Owners of a robot vacuum cleaner reach the dust bin through this lid, which is opened daily and must also keep the bin down on its gaskets, which push up with 4 N. Measured from the body's centre at floor level, front at -y, it closes a recess of 98.7 mm radius, cut straight at y = -85, with its floor 63 mm up and the deck around it about 70 mm up; two hinge arms offer screw faces 66 mm up at (±44, -72) and swing it by 95° about an axis at y = -94, 63.5 mm up, and a magnet in the recess floor at y = 88 attracts a 6 by 3 mm one in the lid. A finger scoop in the deck, from the recess back to about y = 119, bares the lid's rear edge to a fingertip. Below it lie the bin's cover, 60 mm up, and a folded handle that reaches 66 mm up within 41 mm of the centre line, while the robot may be 85 mm high; 50,000 a year.

A wide, thin cover has to stay flat and press on the bin in the right places. It is moulded in ABS, 2.5 mm thick, and parted at its widest line, 69.3 mm up.

- **Bin:** two ribs at x = ±46, outside the handle, end 0.1 mm above the bin's cover. If the gaskets lift the bin, it meets them at once.
- **Hinges:** each arm has a screw boss between two ribs about 50 mm long, which spread its load into the skin.
- **Edge:** a low ring at 90 mm radius stiffens the rim behind the hinges.
- **Magnet:** it sits in a boss that comes down to the recess floor, opposite its partner and close to the edge farthest from the hinges, so a small pull holds well.

The upper face is a shallow dome with a broad hump, 76.6 mm up at its highest, and a sloping recess in its front.

CAD program (FreeCAD, mm):

```python
"""Lid."""

import math
import FreeCAD as App
import Part
from FreeCAD import Vector

THIN = 2  # housings and covers
DRAFT = 1
RIB_DRAFT = 0.6
RIB_COVE = 0.6
PILOT_D = 2
BOSS_D = 5.8
SEAM_Z = 25
LID_R, LID_FLAT_Y, LID_EDGE_Z, LID_CROWN_Z, LID_WALL = 97.7, -83.5, 70, 71.8, 2.5
LID_PARTING_Z = 69.3
HUMP = [(-88, 70.9, 53, 57), (-75, 74, 52.6, 66), (-60, 75.9, 51.6, 70), (-38, 76.6, 50, 69), (-10, 76.1, 47.5, 65), (20, 74.4, 45.5, 60), (50, 72.2, 43.5, 54), (80, 69.9, 41, 48)]
HUMP_FOOT_Z = 69
RECESS_Y, RECESS_Z, RECESS_W, RECESS_RISE, RECESS_FLARE = -60, 70.8, 36, 1.8, 52
TRAY_Z = 63  # under the lid
BIN_Z1 = 57
GASKET_GAP = 1
HOLD_DOWN_X, HOLD_DOWN_Y, HOLD_DOWN_GAP = 46, 6, 0.1  # the lid's ribs over the bin: its magnets hold 12 N there, and the gaskets push up with 4 N
BIN_COVER_Z = BIN_Z1 + GASKET_GAP
HINGE_X = 44
HINGE_W = 9
HINGE_FOOT_Z = 66
HINGE_SCREW_Y = -72
MAGNET_Y, MAGNET_D, MAGNET_H = 88, 6, 3
SIDES = (1, -1)
ORIGIN, X_AXIS, Z_AXIS = Vector(0, 0, 0), Vector(1, 0, 0), Vector(0, 0, 1)


def tan(degrees):
    return math.tan(math.radians(degrees))


def contour(*corners):
    """A face within corners (x, y), or (x, y, radius) where the corner is round."""
    points, runs = [Vector(c[0], c[1], 0) for c in corners], []
    for k, corner in enumerate(corners):
        p, r = points[k], corner[2] if len(corner) > 2 else 0
        if not r:
            runs.append((p,))
            continue
        a, b = (points[k - 1] - p).normalize(), (points[(k + 1) % len(points)] - p).normalize()
        half = a.getAngle(b) / 2
        middle = (a + b).normalize()
        runs.append((p + a * (r / math.tan(half)), p + middle * (r / math.sin(half) - r), p + b * (r / math.tan(half))))
    edges = []
    for run, following in zip(runs, runs[1:] + runs[:1]):
        if len(run) > 1:
            edges.append(Part.Arc(*run).toShape())
        if (following[0] - run[-1]).Length > 1e-6:
            edges.append(Part.LineSegment(run[-1], following[0]).toShape())
    return Part.Face(Part.Wire(edges))


def centred(w, l, r=0, at=(0, 0)):
    x0, x1, y0, y1 = at[0] - w / 2, at[0] + w / 2, at[1] - l / 2, at[1] + l / 2
    return contour((x0, y0, r), (x1, y0, r), (x1, y1, r), (x0, y1, r))


def pad(at, w, l, z0, z1, r=0, draft=DRAFT):
    """A drafted block, w by l at its tip z1, which grows toward its root z0."""
    grow = abs(z1 - z0) * tan(draft)
    if r:
        root = centred(w + 2 * grow, l + 2 * grow, r + grow, at).OuterWire.translated(Vector(0, 0, z0))
        tip = centred(w, l, r, at).OuterWire.translated(Vector(0, 0, z1))
        return Part.makeLoft([root, tip], True, True)
    (low, low_grow), (high, high_grow) = sorted([(z0, grow), (z1, 0)])
    x0, y0 = w / 2 + low_grow, l / 2 + low_grow
    x1, y1 = w / 2 + high_grow, l / 2 + high_grow
    # A wedge tapers along y, so it is stood up along z
    wedge = Part.makeWedge(-x0, low, -y0, -y1, -x1, x0, high, y0, y1, x1)
    return wedge.rotated(ORIGIN, X_AXIS, 90).translated(Vector(at[0], at[1], 0))


def peg(at, d, z0, z1, draft=DRAFT):
    """A round boss or cored hole, d across at its tip z1, which grows toward its root z0."""
    base, up, h = Vector(at[0], at[1], z0), Vector(0, 0, 1 if z1 > z0 else -1), abs(z1 - z0)
    if draft:
        return Part.makeCone(d / 2 + h * tan(draft), d / 2, h, base, up)
    return Part.makeCylinder(d / 2, h, base, up)


def hole(at, d, z0, z1):
    return peg(at, d, z0, z1, 0)


def pilot(at, z0, z1):
    """A cored hole for a thread-forming screw, from its mouth at z0."""
    return peg(at, PILOT_D + 0.06 - 2 * abs(z1 - z0) * tan(RIB_DRAFT), z0, z1, RIB_DRAFT)


def turned(*outline):
    """A solid of revolution about z from an outline of (radius, height), with its seam at the front."""
    profile = contour(*outline).rotated(ORIGIN, X_AXIS, 90).rotated(ORIGIN, Z_AXIS, -90)
    return profile.revolve(ORIGIN, Z_AXIS, 360)


def across(face, x0, x1):
    """An outline of (y, z), extruded along x."""
    return face.rotated(ORIGIN, Vector(1, 1, 1), 120).translated(Vector(x0, 0, 0)).extrude(Vector(x1 - x0, 0, 0))


def behind(y, lean):
    """All that lies behind a plane which crosses the height SEAM_Z at y and leans back."""
    return across(contour((y - 50 * tan(lean), SEAM_Z - 50), (250, SEAM_Z - 50), (250, SEAM_Z + 100), (y + 100 * tan(lean), SEAM_Z + 100)), -250, 250)


def midpoint(edge):
    return edge.valueAt(edge.getParameterByLength(edge.Length / 2))


def inside_corners(part, z0, z1):
    """The edges between two heights where faces meet in a sharp inside corner."""
    corners = []
    for edge in part.Edges:
        faces = part.ancestorsOfType(edge, Part.Face)
        if len(faces) != 2:
            continue
        p = midpoint(edge)
        if not z0 - 0.01 <= p.z <= z1 + 0.01:
            continue
        n1, n2 = [face.normalAt(*face.Surface.parameter(p)) for face in faces]
        # Beside an inside corner, the step from one normal to the other stays in the material
        beside = p + (n1 - n2) * 0.01
        if n1.cross(n2).Length > 0.5 and any(s.isInside(beside, 1e-6, True) for s in part.Solids):
            corners.append(edge)
    return corners


def paired(*solids):
    """The features and their mirror images on the robot's other side."""
    return [*solids, *Part.makeCompound(solids).mirror(ORIGIN, X_AXIS).Solids]


def lid_plan(grow, z0, z1, draft=0):
    """The lid's outline as a drafted block: it has its size at z0 and shrinks toward z1."""
    r, y = LID_R + grow, LID_FLAT_Y - grow
    lean = draft if z1 > z0 else -draft
    disc = turned((0, z0), (r, z0), (r - abs(z1 - z0) * tan(draft), z1), (0, z1))
    return disc.common(behind(y - (z0 - SEAM_Z) * tan(lean), lean))


def lid_skin():
    """The body under the lid's upper face: a dome with the hump and its recess."""
    foot = HUMP_FOOT_Z - 12
    rim = LID_R + 6
    sphere_r = LID_R ** 2 / (2 * (LID_CROWN_Z - LID_EDGE_Z))
    half = math.asin(rim / sphere_r) / 2
    crown = Vector(0, 0, LID_CROWN_Z)
    middle = Vector(0, -sphere_r * math.sin(half), LID_CROWN_Z - sphere_r + sphere_r * math.cos(half))
    edge = Vector(0, -rim, LID_CROWN_Z - sphere_r + math.sqrt(sphere_r ** 2 - rim ** 2))
    arc = Part.Arc(crown, middle, edge).toShape()
    sides = Part.makePolygon([edge, Vector(0, -rim, foot - 2), Vector(0, 0, foot - 2), crown])
    dome = Part.Face(Part.Wire([arc] + sides.Edges)).revolve(ORIGIN, Z_AXIS, 360)

    sections = []
    for y, z, top, base in HUMP:
        section = contour((-base, foot), (base, foot), (base, HUMP_FOOT_Z), (top, z, 9), (-top, z, 9), (-base, HUMP_FOOT_Z))
        sections.append(section.OuterWire.rotated(ORIGIN, X_AXIS, 90).translated(Vector(0, y, 0)))
    hump = Part.makeLoft(sections, True, False, False, 8)

    deep, length = 9, 130
    recess = pad((0, length / 2), RECESS_W, length, deep, 0, 3, RECESS_FLARE)
    recess = recess.makeFillet(4, [e for e in recess.Edges if e.CenterOfMass.z < 0.01])
    recess = recess.rotated(ORIGIN, X_AXIS, RECESS_RISE).translated(Vector(0, RECESS_Y, RECESS_Z))
    return dome.fuse(hump).cut(recess)


under = LID_EDGE_Z - LID_WALL
skin = lid_skin()
lid = lid_plan(0, LID_PARTING_Z, 80, 2).fuse(lid_plan(0, LID_PARTING_Z, under - 2, 20))
lid = lid.common(skin)
lip = lid_plan(3, under + 0.3, 80).cut(lid_plan(-THIN, under, 80, DRAFT))  # runs along the front, where the hump meets the edge
web = across(contour((-81, HINGE_FOOT_Z), (HINGE_SCREW_Y + 8, HINGE_FOOT_Z), (-25, 76), (-25, 80), (-81, 80)), 0, LID_R)
ribs = paired(*[web.common(pad((HINGE_X + end * 3.2, -53), 1.3, 53, 80, HINGE_FOOT_Z - 1, 0, RIB_DRAFT)) for end in SIDES])  # spread the hinges' load
cavity = skin.translated(Vector(0, 0, -LID_WALL)).cut(lip)
for rib in ribs:
    cavity = cavity.cut(rib)
lid = lid.cut(cavity)
lid = lid.makeFillet(RIB_COVE, inside_corners(lid, under, HUMP_FOOT_Z + 6))
lid = lid.fuse(paired(pad((HOLD_DOWN_X, HOLD_DOWN_Y), 1.3, 20, 73.7, BIN_COVER_Z + THIN + HOLD_DOWN_GAP, 0, RIB_DRAFT)))  # keep the bin down on its gaskets

# Bosses and rests of the hinge arms, the magnet's boss and a stiffening ring
lid = lid.fuse(paired(peg((HINGE_X, HINGE_SCREW_Y), BOSS_D, 73, HINGE_FOOT_Z), pad((HINGE_X, -79.5), HINGE_W - 0.6, 1.5, 71.5, HINGE_FOOT_Z))).removeSplitter()
lid = lid.fuse(peg((0, MAGNET_Y), MAGNET_D + 2.8, 69.5, TRAY_Z))
lid = lid.fuse(turned((90, 69.3), (91.4, 69.3), (91.3, 65), (90.1, 65)).common(behind(-58, 0)))
lid = lid.makeFillet(RIB_COVE, [e for e in inside_corners(lid, TRAY_Z, LID_PARTING_Z) if -60 <= midpoint(e).y <= LID_R])
for core in paired(pilot((HINGE_X, HINGE_SCREW_Y), HINGE_FOOT_Z, 72.4)) + [hole((0, MAGNET_Y), MAGNET_D + 0.1, TRAY_Z, TRAY_Z + MAGNET_H + 0.2), hole((0, MAGNET_Y), MAGNET_D - 1.5, TRAY_Z, 67.5)]:
    lid = lid.cut(core)

result = lid
Part.show(result)
```
